Design the hinge pin for a jumping robot's ankle.

Measured from the joint's middle along the pin:
- a resin fork reaches 3.2 mm to each side, with 2.2 mm bores;
- between its cheeks turns a 3.6 mm tongue;
- on the inner side a 0.3 mm braided cord runs down to the foot. It goes slack in every jump and may brush the joint, so nothing there may catch it. Stay within 4 mm of the middle on that side;
- the outer side is free. A loop of soft 0.4 mm wire, 1.6 mm inside and 0.82 mm wide, will lock the pin there.

A rubber stop close to the pin can load it with 200 N when the leg is fired in the air. Keep it light. It must come out for repair. 10 a year.

The cord decides the inner end. A locking wire's loose tails would snag a slack cord, so that end has a smooth head: 3.4 mm across, 0.5 mm thick, its rim rounded to 0.4 mm. It overlaps the 2.2 mm bore and ends 3.8 mm from the middle, inside the limit.

The outer end has a groove for the wire, 1.6 mm in diameter and 0.9 mm wide, followed by 0.5 mm of full diameter. Head and groove each stand 0.1 mm off the fork, so the joint turns freely.

The shank is 2 mm. At 200 N, half the load on a 1.7 mm lever gives 170 N·mm, or about 220 MPa. 7075-T6 bears that and weighs a third of steel.

Turning takes two set-ups: shank and groove first, then the head's rounded rim. The pin is anodised black.

The part in CadQuery (millimetres):

```python
"""Ankle pin."""

import cadquery as cq

FORK_T = 6.4
PIN_D = 2
PIN_PLAY = 0.1
PIN_CHAMFER = 0.15
PIN_HEAD_D, PIN_HEAD_T, PIN_HEAD_R = 3.4, 0.5, 0.4  # the cord passes the ankle's inner side, where the pin has a smooth head
GROOVE_D, GROOVE_W, PIN_END = 1.6, 0.9, 0.5
PIN_OUT = PIN_PLAY + GROOVE_W + PIN_END  # beyond the fork

seat, end = FORK_T / 2 + PIN_PLAY, FORK_T / 2 + PIN_OUT

groove = (
    cq.Workplane("XY")
    .workplane(offset=seat)
    .circle(PIN_D)
    .circle(GROOVE_D / 2)
    .extrude(GROOVE_W)
)
head = (
    cq.Workplane("XY")
    .workplane(offset=-seat)
    .circle(PIN_HEAD_D / 2)
    .extrude(-PIN_HEAD_T)
    .faces("<Z")
    .edges()
    .fillet(PIN_HEAD_R)
)
pin = (
    cq.Workplane("XY")
    .workplane(offset=-seat)
    .circle(PIN_D / 2)
    .extrude(seat + end)
    .faces(">Z")
    .edges()
    .chamfer(PIN_CHAMFER)
    .cut(groove)
    .union(head)
)

result = pin
```
